A 500 W servo motor lies across the upper arm of a robot, under a closed cover, and drives the elbow by belt. It needs a mount that also carries off its heat, about 50 W.

Datum: the motor's axis, and the milled face of the aluminium casting.

- The motor, 60 mm square, passes through a cast window 64 mm wide across the belt's run.
- Four M5 threads in the casting, 13 mm each way along the belt and 39 mm each way across it.
- The belt's middle runs 41 mm above the casting. The motor's pulley sits 26 mm in front of its flange face.
- Motor flange: 50 mm pilot, four M4 screws on a 70 mm circle, put in from the motor's side.
- The belt is tightened by moving the motor at least 2 mm each way.
- Motor torque up to 4.2 N m.
- The way from motor to casting, joints included, should cost less than 20 K.
- Quantity: 1,500 a year.

Belt height settles the form. The motor's face must stand 41 - 26 = 15 mm above the casting, so the mount is a bridge: a 7 mm web on two feet 15 mm high, with the motor between them in a 62 mm channel.

Heat settles the material. The feet are 14 mm wide and 64 mm long, and lie on the casting in heat-sink paste. In 6061 aluminium I estimate 0.3 K/W with the joints, or 15 K at 50 W, still to be tested. Steel conducts about a third as well and would miss the 20 K. For the same reason it stays bare.

It is sawn from flat bar. Feet and motor face are milled in one set-up, so they are parallel and the belt runs true. A 50.3 mm bore takes the pilot, and the M4 threads go through the web. Four slots, 10 x 6 mm, pass down through the feet and let the motor slide along the belt.

The part in build123d (millimetres):

```python
"""A3 motor plate. z = 0 is the face that the motor bears on."""

import math
from collections import namedtuple
from build123d import *

TOP, UNDER = Plane.XY, Plane((0, 0, 0), (1, 0, 0), (0, 0, -1))


def polar(r, angle):
    return r * math.cos(math.radians(angle)), r * math.sin(math.radians(angle))


def ring(pcd, count, start=0):
    return [polar(pcd / 2, start + 360 * k / count) for k in range(count)]


def grid(xs, ys):
    return [(x, y) for x in xs for y in ys]


PITCH = {2.5: 0.45, 3: 0.5, 4: 0.7, 5: 0.8, 6: 1, 8: 1.25, 10: 1.5}
LEAD = 0.5  # lead-in chamfer
Motor = namedtuple("Motor", "watts torque amps grams side length flange pcd m pilot shaft shaft_l key sockets plug cap rpm radii", defaults=(6000, (0.23, 0.38)))
MEDIUM = Motor(500, 1.6, 3.1, 1750, 60, 136, 7, 70, 4, 50, 14, 32, 5, (-78, -94), ("Micro-Fit 2x3", 10.3, 7.3, 6), (44, 24))
HTD_FLARE = 7  # degrees, each flank of a groove
A3_PLATE, A3_PLATE_FEET, A3_PLATE_CORNER, A3_PLATE_SCREWS = (64, 90, 7), 15, 12, grid((-13, 13), (-39, 39))


def block(x0, x1, y0, y1, z0, z1):
    return Solid.make_box(x1 - x0, y1 - y0, z1 - z0, Plane((x0, y0, z0)))


def slab(side, size, corner, z0, z1, at=(0, 0)):
    """A rounded rectangle on a side plane, from z0 to z1."""
    with BuildPart() as part:
        with BuildSketch(side.offset(z0)):
            with Locations(at):
                RectangleRounded(*size, corner)
        extrude(amount=z1 - z0)
    return part.part.solid()


def turned(profile):
    """The solid of a closed profile of (radius, z)."""
    return Solid.revolve(Face(Wire.make_polygon([(r, 0, z) for r, z in profile])), 360, Axis.Z)


Feature = namedtuple("Feature", "kind name side size points top floor more")


def pocket(name, side, size, corner, top, floor, at=(0, 0), blend=0):
    """blend: the radius between its walls and its floor."""
    return Feature("pocket", name, side, size, [at], top, floor, {"corner": corner, "blend": blend})


def bore(name, side, d, top, floor, points=((0, 0),), cored=0, fit=False):
    """cored: the hole that is there before. A bore that fits has a lead-in."""
    return Feature("bore", name, side, d, points, top, floor, {"cored": cored, "fit": fit})


def tapped(name, side, m, points, top, floor, through=False, pitch=None):
    return Feature("tap", name, side, m, points, top, floor, {"through": through, "pitch": pitch or PITCH[m]})


def pilot_floor(feature):
    """Where the drill's full diameter ends under a blind thread or reamed hole."""
    if feature.more["through"] or feature.kind == "drill":
        return feature.floor
    return feature.floor - (2 * feature.more["pitch"] if feature.kind == "tap" else 1)


def pilot_size(feature):
    return feature.size - {"drill": 0, "ream": 0.2, "tap": feature.more.get("pitch")}[feature.kind]


def belt_groove(outside, size):
    """One flank of the groove at 180 degrees on a pulley of this radius: the root's centre, both ends of the straight, the tip's centre, and where the tip meets the rim."""
    r, depth, tip = size
    root, along, across = Vector(depth - r - outside, 0), Vector(polar(1, 180 - HTD_FLARE)), Vector(polar(1, 90 - HTD_FLARE))
    beside = root + across * (r + tip)
    centre = beside + along * (math.sqrt((outside - tip) ** 2 - beside.dot(across) ** 2) - beside.dot(along))
    return root, root + across * r, centre - across * tip, centre, centre.normalized() * outside


def cutter(feature):
    """What a feature takes away, about the origin."""
    kind, _, _, size, _, top, floor, more = feature
    if kind == "face":
        return block(-size[0] / 2, size[0] / 2, -size[1] / 2, size[1] / 2, floor, top)
    if kind == "pocket":
        room = slab(TOP, size, more["corner"], floor, top)
        return room.fillet(more["blend"], room.faces().sort_by(Axis.Z)[0].edges()) if more["blend"] else room
    if kind == "island":
        return slab(TOP, [side + 2 * more["stock"] for side in size], 1, floor, top) - slab(TOP, size, more["corner"], floor, top)
    if kind == "groove":
        first, last = more["angles"]
        with BuildPart() as track:
            with BuildSketch(TOP.offset(floor)):
                if last - first < 360:
                    SlotArc(Edge.make_three_point_arc(*(polar(more["radius"], a) for a in (first, (first + last) / 2, last))), size)
                else:
                    Circle(more["radius"] + size / 2)
                    Circle(more["radius"] - size / 2, mode=Mode.SUBTRACT)
            extrude(amount=top - floor)
        return track.part.solid()
    if kind == "teeth":
        root, low, high, tip, land = belt_groove(more["radius"], size)
        with BuildSketch(mode=Mode.PRIVATE) as gap:
            with BuildLine():
                Line(low, high)
                RadiusArc(high, land, size[2])
                Line(land, land - Vector(1, 0))
                mirror(about=Plane.XZ)
                Line((land.X - 1, land.Y), (land.X - 1, -land.Y))
                ThreePointArc(low, root + Vector(size[0], 0), (low.X, -low.Y))
            make_face()
        with BuildPart() as grooves:
            with BuildSketch(TOP.offset(floor)):
                with PolarLocations(0, more["count"]):
                    add(gap.sketch)
            extrude(amount=top - floor)
        return grooves.part
    if kind == "vee":
        deep = top - floor
        with BuildPart() as vee:
            with BuildSketch(Plane.YZ):
                Polygon((0, floor), (deep, top), (-deep, top), align=None)
            extrude(amount=size / 2, both=True)
            with PolarLocations(size / 2, 2):
                add(Solid.revolve(Face(Wire.make_polygon([(0, 0, floor), (0, -deep, top), (0, 0, top)])), 180, Axis.Z))
        return vee.part.solid().rotate(Axis.Z, more["angle"])
    r = size / 2
    mouth = [(r, top - LEAD), (r + LEAD, top)] if more.get("fit") or kind == "ream" else [(r, top)]
    if kind in ("bore", "disc") or pilot_floor(feature) == floor:
        return turned([(0, floor), (r, floor), *mouth, (0, top)])
    core, deep = pilot_size(feature) / 2, pilot_floor(feature)
    return turned([(0, deep), (core, deep), (core, floor), (r, floor), *mouth, (0, top)])


def machine(features):
    """Cuts the features from the part that is being built."""
    for feature in features:
        shape = cutter(feature)
        add([feature.side.location * Pos(u, v) * shape for u, v in feature.points], mode=Mode.SUBTRACT, clean=False)


def motor_bolts(motor):
    return ring(motor.pcd, 4, 45)


A3_PLATE_FEATURES = [pocket("room for the motor", UNDER, (A3_PLATE[0] + 24, MEDIUM.side + 2), 11, A3_PLATE_FEET, 0), bore("motor's pilot", TOP, MEDIUM.pilot + 0.3, A3_PLATE[2], -1),
                     tapped("motor", TOP, MEDIUM.m, motor_bolts(MEDIUM), A3_PLATE[2], 0, True),
                     *[pocket("slot", TOP, (10, 6), 2.75, A3_PLATE[2], -A3_PLATE_FEET - 0.5, at) for at in A3_PLATE_SCREWS]]

with BuildPart() as plate:
    with BuildSketch(TOP.offset(-A3_PLATE_FEET)):
        RectangleRounded(*A3_PLATE[:2], A3_PLATE_CORNER)
    extrude(amount=A3_PLATE_FEET + A3_PLATE[2])
    machine(A3_PLATE_FEATURES)

result = plate.part
```
